Each leg of a quadcopter plugs into a socket under the body and must come off by hand for transport. This nut keeps it in. Distances run down the leg from the shoulder on the socket's barrel.

- Socket: barrel 21 mm across above the shoulder; M20 x 1 outside thread from 2.65 to 10 mm.
- Leg: a 16 mm tube with a fixed ring, 18.4 mm across, from 10.5 to 14.5 mm.
- An O-ring of 1.5 mm cord lies under that ring and is to be squeezed to 1.2 mm, so that the nut doesn't shake loose.
- The nut stops on the shoulder, so that the squeeze is always the same.
- Landing loads pass from the tube into the socket. The nut holds only the leg's weight, less than 1 N, and the O-ring's push.
- Turned with wet or gloved fingers.
- 800 a year.

With so small a load, grip and the O-ring's squeeze decide the shape. The nut is turned from 6061 bar, 18 mm long and 24.5 mm across.

Its upper face seats on the socket's shoulder. From there to the lip is 15.7 mm: 14.5 mm to the ring's end plus 1.2 mm for the squeezed cord. The thread stops 2.65 mm short of the lip in a 20.4 mm relief, which gives the tool room to run out.

The lip is 2.3 mm thick and bored 16.3 mm, so it slides on the tube but can't pass the ring. The ring itself goes through the thread.

Twelve flutes, 0.6 mm deep, give the fingers hold. They leave 1.65 mm of wall outside the thread. The top 3.2 mm is turned down to 22.9 mm, just below the flutes' floor, so they run out there.

CAD program (FreeCAD, mm):

```python
"""Leg nut. z runs up the leg; the socket's shoulder, where the nut's upper face seats, is at z = -39."""

import FreeCAD as App
import Part
from FreeCAD import Vector

FLUTES = 12
FLUTE_D = 6
LEG_NECK = 39
LEG_MOUTH = 49
LEG_THREAD_D = 20
LEG_RELIEF = 2.65
RING_TOP = LEG_MOUTH + 0.5
RING_L = 4
CORD_GAP = 1.2
NUT_D, NUT_TOP, NUT_LIP, NUT_END, NUT_FLUTE = 24.5, LEG_NECK, RING_TOP + RING_L + CORD_GAP, 57, 0.6
THIGH_D = 16


def half_section(points):
    """A turned outline of (along, diameter) points, ready to revolve about Z."""
    corners = [Vector(d / 2, 0, a) for a, d in points]
    return Part.Face(Part.makePolygon(corners + corners[:1]))


def leg_nut_turned():
    lip, bore = -NUT_LIP, THIGH_D + 0.3
    return ([(-NUT_END, NUT_D - 2), (1 - NUT_END, NUT_D), (-NUT_TOP - 4, NUT_D), (-NUT_TOP - 3.2, NUT_D - 1.6), (-NUT_TOP, NUT_D - 1.6)],
            [(-NUT_TOP, LEG_THREAD_D), (lip + LEG_RELIEF, LEG_THREAD_D), (lip + LEG_RELIEF, LEG_THREAD_D + 0.4), (lip, LEG_THREAD_D + 0.4), (lip, bore), (-NUT_END, bore)])


outside, bore = leg_nut_turned()
nut = half_section([*outside, *bore]).revolve(Vector(0, 0, 0), Vector(0, 0, 1), 360)

flute = Part.makeCylinder(FLUTE_D / 2, NUT_END - NUT_TOP, Vector(NUT_D / 2 - NUT_FLUTE + FLUTE_D / 2, 0, -NUT_END))
flutes = [flute.rotated(Vector(0, 0, 0), Vector(0, 0, 1), i * 360 / FLUTES) for i in range(FLUTES)]
nut = nut.cut(flutes)

result = nut
Part.show(result)
```
